Each end of a toothed belt is fixed to a moving slide by a clamp that also lets the belt be tightened. Four per robot make 1,200 a year.

Heights are from the axis' underside, widths from the belt's middle.
- It holds a stack 20 wide and 6.75 high, standing at height 44.4: a toothed plate 30 long with lips over both ends of the clamp, the belt, and a loose steel plate on top that has to be pressed down.
- An M5 screw at height 58 pulls it along the belt toward the slide's middle.
- The slide's flat underside is at height 64. After tightening, an M4 screw from above, 8.5 toward the wall and 4 mm from the clamp's inner end, locks it there. Two slots through the slide, 6.5 either side of the belt's middle, let a key down to the middle of the clamp's length. The same clamp must serve both ends of the slide.
- Room: floor at 40.5, a wall 14.5 to one side, a ball block 14 to the other.
- Belt pull up to 520 N.

A closed frame is stiffer than two bolted halves and leaves nothing to fall apart while the belt is threaded. It's milled from 6061, 30 long, 27 wide and 22.8 high, which leaves 0.5 mm to the ball block and 1 mm to the wall.

The window is 20.6 by 7.05 mm, so the stack slides in with 0.3 mm to spare. Its corners are drilled 4.2 mm, because a cutter would leave radii where the square plates need room. About 2.5 mm of wall remains beside the drillings.

Above the window 12.5 mm of solid metal holds the threads. Two M4 set screws, 6.5 either side of the middle, press the steel plate down and pass the M5 hole between them with 1.75 mm of metal. The belt pulls about 11 mm below the M5 screw, which tips the clamp with some 5.6 N m; its flat top bears on the slide at the outer end, and the lock screw, 26 mm from there, holds the inner end up with some 215 N. The lock screw lies on the wall's side at both ends of the slide, so a lock thread near each end lets one clamp serve either, unturned.

The model, in CadQuery:

```python
"""X belt clamp."""

import math
import cadquery as cq

SHEET = 3.04
PULLEY_HEIGHT = 33
RAIL_SEAT = 36
RAIL_TOP = 28  # size 15 profile rail

# HTD 3M belt
PITCH = 3
BACK = 0.8
LAND = 0.38
GROOVE = 1.28
BELT_WIDTH = 20
TEETH = 30

# belt clamp
LENGTH = 30
WIDTH = 27
PLAY = 0.3
GAP = 0.7
COMB = 1.25
RELIEF = 4.2
CHANNEL = 40.5
TOP = RAIL_SEAT + RAIL_TOP
TENSION = 58
TENSION_HOLE = 5.5
LOCK = 4
LOCK_Y = -8.5
PRESS_Y = 6.5
THREAD = 4

# The height of the belt's underside between its teeth, on the slide's run.
belt_land = PULLEY_HEIGHT + TEETH * PITCH / (2 * math.pi) - LAND
belt_top = belt_land + LAND + BACK

w = BELT_WIDTH / 2 + PLAY
low = belt_land - GROOVE - COMB
high = belt_top + SHEET + PLAY
middle = (low + high) / 2
inset = RELIEF / 3
bottom = CHANNEL + GAP

clamp = (
    cq.Workplane("XY", origin=(0, 0, bottom))
    .box(LENGTH, WIDTH, TOP - bottom, centered=(False, True, False))
)

# belt window with relieved corners
clamp = (
    clamp.faces(">X").workplane(origin=(LENGTH, 0, middle))
    .rect(2 * w, high - low)
    .cutThruAll()
)
clamp = (
    clamp.faces(">X").workplane(origin=(LENGTH, 0, middle))
    .rect(2 * (w - inset), high - low - 2 * inset, forConstruction=True)
    .vertices()
    .hole(RELIEF)
)

# tension screw
clamp = (
    clamp.faces(">X").workplane(origin=(LENGTH, 0, TENSION))
    .hole(TENSION_HOLE)
)

threads_at = [(x, LOCK_Y) for x in (LOCK, LENGTH - LOCK)] + [(LENGTH / 2, s * PRESS_Y) for s in (-1, 1)]  # one clamp serves either end
clamp = (
    clamp.faces(">Z").workplane(origin=(0, 0, TOP))
    .pushPoints(threads_at)
    .hole(THREAD, TOP - high)
)

result = clamp
```
